Plants that repair their own actuators need to read the type and the pressure limit, 7 bar, years later, with the unit still on the machine.
- It goes on the housing's round wall: hard-anodised aluminium, 85.7 mm across and 30.2 mm high, with 0.3 mm chamfers at both edges.
- The free side of the wall has a 4.7 mm adjusting hole at each end, 59.7 degrees either way from its middle and 19.5 mm above the base. Both must stay open to a key.
- A table turns just above the wall's top edge, and the base is bolted to a flat plate.
- It may stand out from the wall by up to 4 mm.
- Surroundings: -35 to 80 °C, dry, some grease and wiping. 1,500 a year.

A label 50.8 x 25.4 mm uses most of the wall's height for the text. Set 2.2 mm above the base, it ends 2.6 mm below the top edge, clear of both chamfers and of the turning table.

Round the wall it covers 67.5 degrees, about 34 each way from its middle. The adjusting holes, at 59.7 degrees, stay well clear.

I cut it by laser from 0.5 mm 5052 sheet, which bends without cracking, and roll it to the wall's 42.85 mm radius. Rolled first, it lies on the wall without spring, so the adhesive is not being peeled at the ends all the time. It needs no holes in the housing, whose walls carry air.

Black anodising stands wiping and grease better than a printed film, and aluminium on aluminium grows alike from -35 to 80 °C.

A blank plate would tell nobody the type or the limit, so it carries three lines: "Pneumatic rotary", "actuator 85.7" and "max. 7 bar". The number in the type is the housing's diameter. Even the small letters are 3 mm high. The longest line then takes about 44 of the 50.8 mm, and the three lines, 7 mm apart, about 20 of the 25.4 mm.

A laser marks them bright through the black once the plate is rolled and anodised. The plate's ends then lie 43.35 x (1 - cos 33.8°) = 7.3 mm behind its middle, too far for one focus, so the plate turns under the beam on a mandrel. The marks only take off the black, so the program gives them as a comment and not as a shape.

The part in build123d (millimetres):

```python
"""Nameplate. Rolled to the body's wall, about +x. z = 0 is its lower edge, 2.2 mm above the body's base."""

import math
from build123d import *

OUTER_D = 85.7  # body and turntable, 3 3/8 in
OUTER_R = OUTER_D / 2
LABEL_L, LABEL_H, LABEL_T = 50.8, 25.4, 0.5
LABEL_ARC = math.degrees(LABEL_L / (OUTER_R + LABEL_T / 2))

with BuildPart() as label:
    with BuildSketch(Plane.XZ.rotated((0, 0, -LABEL_ARC / 2))):
        with Locations((OUTER_R, 0)):
            Rectangle(LABEL_T, LABEL_H, align=Align.MIN)
    revolve(axis=Axis.Z, revolution_arc=LABEL_ARC)

# Laser-marked through the black on the outer face, after rolling and anodising; upright, centred, lines 7 mm apart, small letters 3 mm high:
#   Pneumatic rotary
#   actuator 85.7
#   max. 7 bar
result = label.part
```
